Inside a robot's hose retractor, a long spring pulls a hose back through a part that slides with it. Design that sliding part.

- Datum: the housing's rear wall, on which it rests.
- Housing: 114 mm square inside, corner radius 17 mm. The front stop is a wall 694 mm from the datum with a 96 mm round opening.
- Stroke: 650 mm.
- Hose: corrugated, 70 mm outside, 64 mm at the root. A 3 mm edge fits a corrugation. It runs right through the part and ends at its rear face, and the part has to be slid along it to its place. Only the leads inside it go on, through a 64 mm wide slot in the rear wall.
- Spring: 84 mm outside, 5 mm wire, round the hose in front of the part, pushing rearward with 51 to 433 N. Its rear end may lie at most 8 mm from the datum.
- It moves with every turn of the wrist, dry.
- 60 a year.

Stroke and stop leave 694 − 650 = 44 mm for its length. All of it guides: the outside is 113.4 mm square, 0.3 mm clear on each side, so the part can neither tilt far nor turn.

Inside it is hollowed to a 4 mm wall. That rim meets the front stop outside its 96 mm opening, while the spring passes through.

The spring stands on an 8 mm floor, inside a collar of 86 mm bore and 10 mm height that centres it. The force goes to the hose through a 3 mm rib at 64 mm diameter: 433 N on 631 mm² is 0.7 MPa.

The hose pulls forward, so one of its ridges must lie behind the rib. A rib in the part's rearmost 3 mm would not hold it, because the hose ends there. A ridge cannot stand out behind either: at 70 mm it does not enter the 64 mm slot, and would keep the part off the rear wall. So the rib lies 5 mm forward of the rear face, with a recess of 70 mm bore and 5 mm depth behind it for the hose's last ridge. This makes the floor 5 + 3 = 8 mm thick, which the limit on the spring's rear end just allows.

A closed rib would not pass the corrugations, so a 1 mm slit cuts one side. The part is wedged open, slid along, and shuts with its rib in a corrugation.

PA12 slides well dry and bends enough for that. Laser sintering builds the pocket, collar and slit in one piece without tooling.

CAD program (CadQuery, mm):

```python
"""Spring seat. z runs forward, and the rear wall on which the part rests lies at z = 8."""

import cadquery as cq

HOSE_D = 70
HOSE_ROOT = 64
CLAMP_RIB = 3
SHELL = 124
SHELL_CORNER = 22
SHELL_WALL = 5
SLIDER_AT = 8
SLIDER_LENGTH = 44
SPRING_D = 84
RIDGE_ROOM = 5  # behind the rib, for the hose's last ridge
SPRING_FROM = SLIDER_AT + RIDGE_ROOM + CLAMP_RIB


def oblong(width, height, radius, start, end):
    """A block with rounded upright edges between two heights."""
    return (
        cq.Workplane("XY", origin=(0, 0, start))
        .rect(width, height)
        .extrude(end - start)
        .edges("|Z")
        .fillet(radius)
    )


def bore(d, start, end):
    return cq.Workplane("XY", origin=(0, 0, start)).circle(d / 2).extrude(end - start)


def slit(start, end):
    """Lets a ring be wedged open to slide along the hose; it shuts with its rib in a corrugation."""
    return cq.Workplane("XY", origin=(HOSE_D / 2, 0, start)).rect(HOSE_D, 1).extrude(end - start)


outside, corner, front = SHELL - 2 * SHELL_WALL - 0.6, SHELL_CORNER - SHELL_WALL, SLIDER_AT + SLIDER_LENGTH

spring_ring = (
    cq.Workplane("XY", origin=(0, 0, SPRING_FROM))
    .circle((SPRING_D + 8) / 2)
    .circle((SPRING_D + 2) / 2)
    .extrude(10)
)

seat = (
    oblong(outside, outside, corner, SLIDER_AT, front)
    .faces("|Z")
    .edges()
    .chamfer(1)
    .cut(oblong(outside - 8, outside - 8, corner - 4, SPRING_FROM, front))
    .union(spring_ring)
    .cut(bore(HOSE_ROOT, SLIDER_AT, front))
    .cut(bore(HOSE_D, SLIDER_AT, SLIDER_AT + RIDGE_ROOM))
    .cut(slit(SLIDER_AT, front))
)

result = seat
```
